Inside a drawn tube with a 57 mm bore that varies by 0.15 mm, this part holds the fixed end of a ball screw on two 8 x 22 x 7 mm bearings side by side, and takes 250 N along the screw in either direction. Its front face, the datum, receives a rubber stop ring of 17 x 24 mm that the ball nut strikes; 11 mm behind it the tube has two opposite 4.5 mm holes. At the back sits a motor carrier with a 21.9 mm spigot, 3 mm long, drawn up by four M3 screws on a 31 mm square that pass through from the front. The tube keeps it dry, and 200 a year are wanted.

The length adds up from what it holds: a 3 mm lip, 14 mm of bearings and 3 mm for the spigot, so 20 mm. The lip, with a 17 mm opening, takes thrust toward the front. The spigot holds the outer rings behind it, and so takes thrust toward the back without a retaining ring. Alone it would only just reach them: each bearing may be 0.12 mm narrow, so the pair could float by 0.24 mm. Shim rings of 16 x 22 mm therefore go between rings and spigot, 0.1 to 0.3 mm thick in all. They are chosen at fitting to overfill the measured gap by up to 0.1 mm, so that the spigot presses. The carrier then stands off the block by as much, so its four screws are tightened crosswise and evenly, to keep it square.

The outside is 56.7 mm, which slides into the tube at its tightest and still sits close. Two M4 threads, 8 mm deep, meet the tube's holes and carry the 250 N; they end well short of the 22 mm bearing seat. Four 3.4 mm holes let the long M3 screws through.

I turn it from 6061 bar, with the seat and the outside in one chucking. Any error between those two would add to what the fit allows, which is 0.15 mm off the tube's axis, and 0.23 mm in the widest tube. The nut's shaft is guided by a plug of the same 56.7 mm in the same tube. At both, the screws on one and the same side must be tightened first, so that plug and block lie against the same wall and in line; on opposite walls the nut could bind.

The model, in OpenSCAD:

```openscad
// Bearing block.

$fn = 96;

TUBE_D = 65;
TUBE_WALL = 4;
TUBE_SCREWS = [-291, 38, 296];  // stations along the tube, from its middle; the second is this block's
BLOCK_Y = 27;
NEMA_17 = 31;                   // screw square of the NEMA 17 face

PITCH = 0.7;                    // M4
TUBE_BORE = TUBE_D - 2 * TUBE_WALL;
PLUG_R = TUBE_BORE / 2 - 0.15;

eps = 0.01;

// Blind tapped hole along +z: the thread, and the core hole with its point beyond it.
module tapped(d, thread, drilled) {
    core = (d - PITCH) / 2;
    rotate_extrude()
        polygon([
            [0, -eps], [d / 2, -eps], [d / 2, thread], [core, thread],
            [core, drilled], [0, drilled + 0.6 * core]
        ]);
}

module radial_threads(z, depth = 8) {
    for (s = [-1, 1])
        translate([s * PLUG_R, 0, z])
            rotate([0, -s * 90, 0])
                tapped(4, depth, depth + 2);
}

// shims between bearings and spigot take up the seat's play
BEARING_BLOCK = [
    [8.5, 0], [PLUG_R - 1, 0], [PLUG_R, 1], [PLUG_R, 19], [PLUG_R - 1, 20],
    [11.5, 20], [11, 19.5], [11, 3], [8.5, 3]
];
MOTOR_SCREWS = [for (x = [-1, 1], y = [-1, 1]) [x * NEMA_17 / 2, y * NEMA_17 / 2]];

difference() {
    rotate_extrude()
        polygon(BEARING_BLOCK);

    for (p = MOTOR_SCREWS)
        translate([p[0], p[1], -eps])
            cylinder(d = 3.4, h = 20 + 2 * eps);

    radial_threads(TUBE_SCREWS[1] - BLOCK_Y);
}
```
